- The job: close the narrow end of a robot's body and stop its top and bottom plates from sliding sideways over each other.
- Both plates are acetal, 6 mm thick and 23 mm apart, so 35 mm over all.
- Each has a notch in its end face, 26.6 wide and 3 deep, with two M2 threads at mid-thickness, 18 mm apart. The upper and lower pairs are 29 mm apart.
- Worst load: a wheel that slides sideways pushes the plates 96 N in opposite directions, across the body.
- Flat leads pass close outside the end face, so nothing may stand out from it.
- Twenty are needed a year.

A flat piece does this, since the load lies in its own plane. I laser-cut it from 3 mm aluminium, which fills the notches flush, and countersink the four M2 holes so that the screw heads stay clear of the leads.

The ends are 26 mm wide to carry two screws each. Between them the piece narrows to a waist 10 mm wide and 21 mm long. Under 96 N the waist bends most at its ends: 96 x 10.5 = 1,008 N mm on 50 mm³, or 20 MPa, far below yield.

Each screw takes about 91 N sideways, from half the push and from the twist over the 18 mm spacing. On 5 mm of M2 in acetal that is 9 MPa of bearing pressure. One screw at each end would leave the twist to the notch, which has 0.3 mm of play. The waist also has two 3 mm holes, 10 mm apart.

The part in build123d (millimetres):

```python
"""Flanged bracket. On the end faces. x runs upward, from plate to plate; z = 0 lies on the back of the notches, and +z points out of the body."""

from build123d import *

PLATE_THICK, PLATE_GAP = 6, 23
BODY_DEPTH = 2 * PLATE_THICK + PLATE_GAP
BRACKET_THICK, BRACKET_WIDTH = 3, 10
FLANGE_WIDTH, FLANGE_HEIGHT, FLANGE_PITCH = 26, 7, 18
BRACKET_PITCH = BODY_DEPTH - PLATE_THICK
BRACKET_HOLE_D = 3
M2_CLEAR = 2.4
M2_SINK_D = 4.5
EAR_PITCH_Y = 10


def quartered(points):
    """A closed outline from its quarter in +x, +y, listed from the x axis toward the y axis."""
    half = [*points, *((-x, y) for x, y in reversed(points))]
    return [*half, *((-x, -y) for x, y in half)]


BRACKET_FACE = Pos(0, 0, BRACKET_THICK)


def bracket_holes():
    return [(k * EAR_PITCH_Y / 2, 0) for k in (-1, 1)]


def screw_holes(name):
    """The countersunk holes of that bracket. This one has all four; the other names are brackets elsewhere on the body, with two each."""
    levels, rows = (1,) if name == "Opening bracket" else (-1, 1), (0,) if name == "Strip bracket" else (-1, 1)
    return [(i * BRACKET_PITCH / 2, j * FLANGE_PITCH / 2) for i in levels for j in rows]


def flanged_outline():
    step = BODY_DEPTH / 2 - FLANGE_HEIGHT
    return quartered([(BODY_DEPTH / 2, FLANGE_WIDTH / 2), (step, FLANGE_WIDTH / 2), (step, BRACKET_WIDTH / 2)])


with BuildPart() as bracket:
    with BuildSketch():
        Polygon(*flanged_outline(), align=None)
    extrude(amount=BRACKET_THICK)
    with Locations(BRACKET_FACE):
        with Locations(*bracket_holes()):
            Hole(BRACKET_HOLE_D / 2)
        with Locations(*screw_holes("Flanged bracket")):
            CounterSinkHole(M2_CLEAR / 2, M2_SINK_D / 2, counter_sink_angle=90)

result = bracket.part
```
